Fixed axle for a tracked robot's rear wheel, cantilevered from a 12 mm thick bar. Distances run outward from the bar's outer face.

The bar has a 14 mm bore. On its inner side a carrying handle's tab, 3 mm thick with a 9 mm hole, is to be clamped by the same joint. The wheel's hub is 42 mm long and starts at 24 mm. It has a ball bearing, 17 × 30 × 7 mm, flush in each end, with inner rings 21 mm across. A washer 24 mm wide with an 8.4 mm hole keeps the wheel on.

When the robot drops off a step, the wheel takes up to 2.5 kN at 45 mm. The track beside it throws mud and water. Weight counts. 600 a year.

Two places decide the sizes. Where the 17 mm bearing seat begins, 2,500 N × 21 mm = 52 N m gives 109 MPa. At the bar's face the moment is 2,500 × 45 = 112 N m, too much to leave to a 14 mm spigot alone. A 22 mm shoulder therefore sits on the bar, and an M8 screw from the handle's side pulls it tight. If the shoulder could tip on the very edge of its face, 10.6 mm out, 10.6 kN of clamp would hold it. But the bar is 6061-T6 and yields at 276 MPa, so the pressure spreads inward and its middle lies only about 8 mm out: 112 N m / 8 mm = 14 kN. A stainless A2-70 screw, tightened to about 11 kN, is too weak for that. Use a zinc-plated M8 × 25 cap screw of class 8.8, tightened to about 16 kN. Little is left over; test this.

7075-T6 bar keeps the axle light and strong enough, and every diameter is turned on one axis. Bare, it would pit in the mud and water, so it is anodised, with the bearing seat 16.98 to 16.99 mm when finished, so that the wheel still slides on.

The spigot is 11 mm long in a 12 mm bore, so the screw clamps bar and tab. But the screw's head, 13 mm wide, lies wholly over the 14 mm bore, where only the 3 mm tab would hold it. Put a hardened steel washer under the head, 23 mm wide and 4 mm thick; the screw then reaches 17 mm into its 18 mm thread. Before the bearing the shoulder drops to 20.5 mm, which touches only the inner ring. The bearing seat is 42.1 mm long, 0.1 more than the hub, so the outer M8 screw and washer tighten on the axle and don't squeeze the bearings.

The part in CadQuery (millimetres):

```python
"""Rear axle. z = 0 is the spigot's inner end, and z points outward; the bar's outer face lies at z = 11."""

import cadquery as cq

IDLER_HUB_L = 42
REAR_AXLE_OUTSIDE = [(13.98, 11), (22, 21), (20.5, 3), (16.985, IDLER_HUB_L + 0.1)]  # sizes when anodised; the bearing seat is 16.98 to 16.99
CHAMFERED_ENDS = ["<Z", "<Z", ">Z", ">Z"]  # the end of each step that stands out
THREAD_PITCH = {3: 0.5, 4: 0.7, 5: 0.8, 6: 1, 8: 1.25}


def turned(outside, ends, edge=0.4):
    """A turned piece of steps (diameter, length), standing on z = 0, each step chamfered at one end."""
    piece, z = cq.Workplane("XY"), 0
    for (d, step), end in zip(outside, ends):
        piece = piece.union(
            cq.Workplane("XY", origin=(0, 0, z))
            .circle(d / 2)
            .extrude(step)
            .faces(end)
            .edges()
            .chamfer(edge)
        )
        z += step
    return piece


def tap(body, face, d, depth):
    """A blind tapped hole, drilled two pitches deeper than its thread."""
    pitch = THREAD_PITCH[d]
    return (
        body.faces(face)
        .workplane(origin=(0, 0, 0))
        .cboreHole(d - pitch, d, depth, depth + 2 * pitch)
    )


axle = turned(REAR_AXLE_OUTSIDE, CHAMFERED_ENDS)
axle = tap(axle, ">Z", 8, 18)
axle = tap(axle, "<Z", 8, 18)  # for the M8 x 25 screw of class 8.8, on its hardened washer

result = axle
```
